The two side plates of a robot's forearm need something between them that sets their distance and stops them racking. Their inner faces are 24 mm apart. Datum: the line of two M3 screws, one from outside through each 3 mm side plate; x runs from there toward the elbow. The screws are 10 mm long under the head and must be removable, so that this part can be drawn out for access to the wrist. The part has room from x = -12 to 43. At x = 35 a nut on each side plate stands beside it, its axis 4.6 mm from this part's middle plane. The nut is 5.5 mm across flats, and its stud reaches 3 mm inward from the side plate. Motor leads run alongside. The hand and its load, 0.9 N together, are what racks the frame. Indoor use, 50 a year.

A flat plate on edge fills the gap and is stiff in the direction that racks. It is 3 mm acrylic, laser-cut, 24 mm wide so that its long edges set the spacing, and 46.5 mm long, from x = -6.5 to 40.

Threads cut into the edge of acrylic would not last through repeated removal. Each edge has a T-slot instead: 3.2 mm wide and 8 mm deep, crossed 3 mm in by a pocket of 2.6 x 5.7 mm for a steel M3 nut. The screw reaches 7 mm past the side plate, so it passes the nut and stops short of the slot's end.

At x = 35 the neighbouring nuts would touch the plate's face: 4.6 mm less half the thickness leaves 3.1 mm, and a nut's corner needs 3.2 mm. A notch in each edge, 6 mm long and 3.5 mm deep, clears nut and stud. Two slots of 19 x 3 mm lie side by side between notches and screws.

The part in FreeCAD (millimetres):

```python
"""Forearm web. x runs toward the elbow from its two screws; z = 0 is on one face, so their line lies at z = 1.5."""

import FreeCAD as App
import Part
from FreeCAD import Vector

T = 3                                   # every plate
PLAY = 0.2                              # of a screw across its slot, and of a nut along its screw
NUT = {3: (5.5, 2.4), 2: (4, 1.6)}      # ISO 4032: across flats, height
NUT_PLAY = {3: 0.2, 2: 0.1}             # across the flats, in a T-slot's pocket
T_SLOT = 8                              # takes an M3 x 10 that has passed one plate
FORE_D = 30
WEB_SPAN = (-6.5, 40)
WEB_NUT = 3
WEB_SLOT, WEB_SLOT_AT, WEB_NOTCH, WEB_NOTCH_AT = (19, 3), (16.5, 4.3), (6, 3.5), 35


def t_slot(depth, nut_at, d=3):
    """A screw's slot that runs along +x from an edge at x = 0, crossed by its nut's pocket."""
    flats, height = NUT[d]
    width = d + PLAY
    pocket = flats + NUT_PLAY[d]
    slot = Part.makeBox(depth + T, width, T, Vector(-T, -width / 2, 0))
    nut = Part.makeBox(height + PLAY, pocket, T, Vector(nut_at, -pocket / 2, 0))
    return slot.fuse(nut).removeSplitter()


def round_slot(length, width, x, y):
    """A slot with round ends, length overall along x, centred on (x, y)."""
    r = width / 2
    s = length / 2 - r
    edges = [
        Part.LineSegment(Vector(x - s, y - r, 0), Vector(x + s, y - r, 0)).toShape(),
        Part.Arc(Vector(x + s, y - r, 0), Vector(x + s + r, y, 0), Vector(x + s, y + r, 0)).toShape(),
        Part.LineSegment(Vector(x + s, y + r, 0), Vector(x - s, y + r, 0)).toShape(),
        Part.Arc(Vector(x - s, y + r, 0), Vector(x - s - r, y, 0), Vector(x - s, y - r, 0)).toShape(),
    ]
    return Part.Face(Part.Wire(edges)).extrude(Vector(0, 0, T))


half = FORE_D / 2 - T
web = Part.makeBox(WEB_SPAN[1] - WEB_SPAN[0], 2 * half, T, Vector(WEB_SPAN[0], -half, 0))
for k in (-1, 1):
    slot = t_slot(T_SLOT, WEB_NUT)
    slot.Placement = App.Placement(Vector(0, k * half, 0), App.Rotation(Vector(0, 0, 1), -90 * k))
    web = web.cut(slot)
    web = web.cut(Part.makeBox(WEB_NOTCH[0], 2 * WEB_NOTCH[1], T,
                               Vector(WEB_NOTCH_AT - WEB_NOTCH[0] / 2, k * half - WEB_NOTCH[1], 0)))
    web = web.cut(round_slot(*WEB_SLOT, WEB_SLOT_AT[0], k * WEB_SLOT_AT[1]))

result = web.removeSplitter()
Part.show(result)
```
